The left arm of a gait trainer's pelvis frame carries one powered leg and half the patient. Datum: the arm's inner face, its underside, and the upright plane through the hip axis.

- Rear: bolts to a bar 228 mm behind the hip, by four M8 at 8 and 24 out, 29 and 61 up.
- Below: a leg hanger with a neck 40 mm wide (front to back), on two M8 at 24 out, 10 ahead of and behind the hip. Their heads are reached from above.
- Inner face: a sling bracket on two M8, 10 behind the hip, 23 and 45 up.
- The sling pulls 500 N down and 450 N inward, at a point 38 inside the face, 150 up and 10 behind the hip.
- The leg weighs 11 kg, and its drive reacts with up to 123 N m in the walking plane.
- A flat lid closes the top.
- 120 a year, indoors.

Neighbours bolt on below, behind and inside, so I mill the arm from one block of 6061 as an open box. The front is 67 mm wide and 71 high, and the tail is 32 wide and 52 high.

The front pocket gives access to the hanger's screws. Its floor is 16 mm thick, with a groove 40.1 mm wide and 3 deep below that keeps the hanger's neck square. The drive's reaction tilts the neck and pulls on its bolts with about 123 / 0.03 = 4.1 kN, which an M8 bears easily. The inner wall is 14 mm thick to give the bracket's M8 threads their length.

The tail is a channel with 5 mm walls and a 6 mm floor. Where its pocket ends, 196 mm behind the hip, it bends with 93 from the patient, 21 from the leg and 123 from the drive: 237 N m, or about 42 MPa. The inward pull adds 450 x 0.186 = 84 N m, or 13 MPa. The sling also twists this open channel, which is to be tested. Behind that it stays solid for 32 mm, so the four rear threads can be 24 deep. Three M3 holes take the lid.

The front wall and its corners stay plain, as no neighbour or need above calls for a notch, hole or slit there. The assembly still has an M8 x 10 screw that would plug a hole in this wall: with no hole there, that screw is to be left out too. The cable clip at the rear has its thread in the bar: it sits 26 mm inside the inner face, where a hole from this part's program would miss the arm.

The model, in CadQuery:

```python
"""Pelvis arm left. x runs outward from the patient's middle, y to the rear from the hip axis, and z up from the floor: the arm's inner face is at x = 248, and its underside at z = 1112."""

import cadquery as cq

CLEAR = {2: 2.4, 3: 3.4, 4: 4.5, 5: 5.5, 6: 6.6, 8: 9, 10: 11, 12: 13}  # ISO 273 clearance holes
PELVIS_FRONT = 180
PELVIS_T = 18
PELVIS_BACK = PELVIS_FRONT + PELVIS_T
WIDTH_RUNNER = (77.5, 44, 30)
WIDTH_SEAT = PELVIS_BACK - 2
WIDTH_BAR_Y = WIDTH_SEAT + WIDTH_RUNNER[2]
ARM_IN, ARM_OUT, ARM_TAIL, ARM_FRONT, ARM_BACK = 248, 315, 280, -28, WIDTH_BAR_Y + 2
ARM_LOW = 1112
ARM_FLOOR = 1128
ARM_TOP = 1183
ARM_BOLTS = [(x, z) for x in (256, 272) for z in (1141, 1173)]
LID_SCREWS = [(255, -19), (264, 50), (264, 215)]
HANGER_TOP = 1115
HANGER_NECK = 40
HANGER_BOLTS = [(272, -10), (272, 10)]
UPRIGHT_Y = 10
UPRIGHT_SCREW_Z = (1135, 1157)


def block(xs, ys, zs, r=0):
    """A box between limits, with its edges along z rounded."""
    low, size = zip(*((min(v), abs(v[1] - v[0])) for v in (xs, ys, zs)))
    box = cq.Workplane("XY", origin=low).box(*size, centered=False)
    return box.edges("|Z").fillet(r) if r else box


def about(half, middle=0):
    return middle - half, middle + half


def arm_plan():
    return [(ARM_IN, ARM_FRONT, 4), (ARM_OUT, ARM_FRONT, 7), (ARM_OUT, 42, 14), (ARM_TAIL, 75, 30), (ARM_TAIL, ARM_BACK, 5), (ARM_IN, ARM_BACK, 5)]


across = (ARM_IN, ARM_OUT)
arm = (
    cq.Workplane("XY", origin=(0, 0, ARM_LOW))
    .polyline([(x, y) for x, y, r in arm_plan()])
    .close()
    .extrude(ARM_TOP - ARM_LOW)
)
for x, y, r in arm_plan():
    corner = cq.selectors.NearestToPointSelector((x, y, (ARM_LOW + ARM_TOP) / 2))
    arm = arm.edges("|Z").edges(corner).fillet(r)

hanger_holes = cq.Workplane("XY", origin=(0, 0, ARM_FLOOR)).pushPoints(HANGER_BOLTS).circle(CLEAR[8] / 2).extrude(-16)
bolt_holes = cq.Workplane("XZ", origin=(0, ARM_BACK, 0)).pushPoints(ARM_BOLTS).circle(4).extrude(24)
lid_holes = cq.Workplane("XY", origin=(0, 0, ARM_TOP)).pushPoints(LID_SCREWS).circle(1.5).extrude(-9)
upright_holes = (
    cq.Workplane("YZ", origin=(ARM_IN, 0, 0))
    .pushPoints([(UPRIGHT_Y, z) for z in UPRIGHT_SCREW_Z])
    .circle(4)
    .extrude(14)
)

result = (
    arm
    .cut(block(across, (42, ARM_BACK), (ARM_LOW, ARM_FLOOR + 3)))
    .cut(block(across, about(HANGER_NECK / 2 + 0.05), (ARM_LOW, HANGER_TOP)))
    .cut(block((ARM_IN + 14, ARM_OUT - 5), (ARM_FRONT + 8, 38), (ARM_FLOOR, ARM_TOP), 9))
    .cut(block((ARM_IN + 5, ARM_TAIL - 5), (58, 196), (ARM_FLOOR + 9, ARM_TOP), 9))
    .cut(hanger_holes)
    .cut(bolt_holes)
    .cut(lid_holes)
    .cut(upright_holes)
)
```
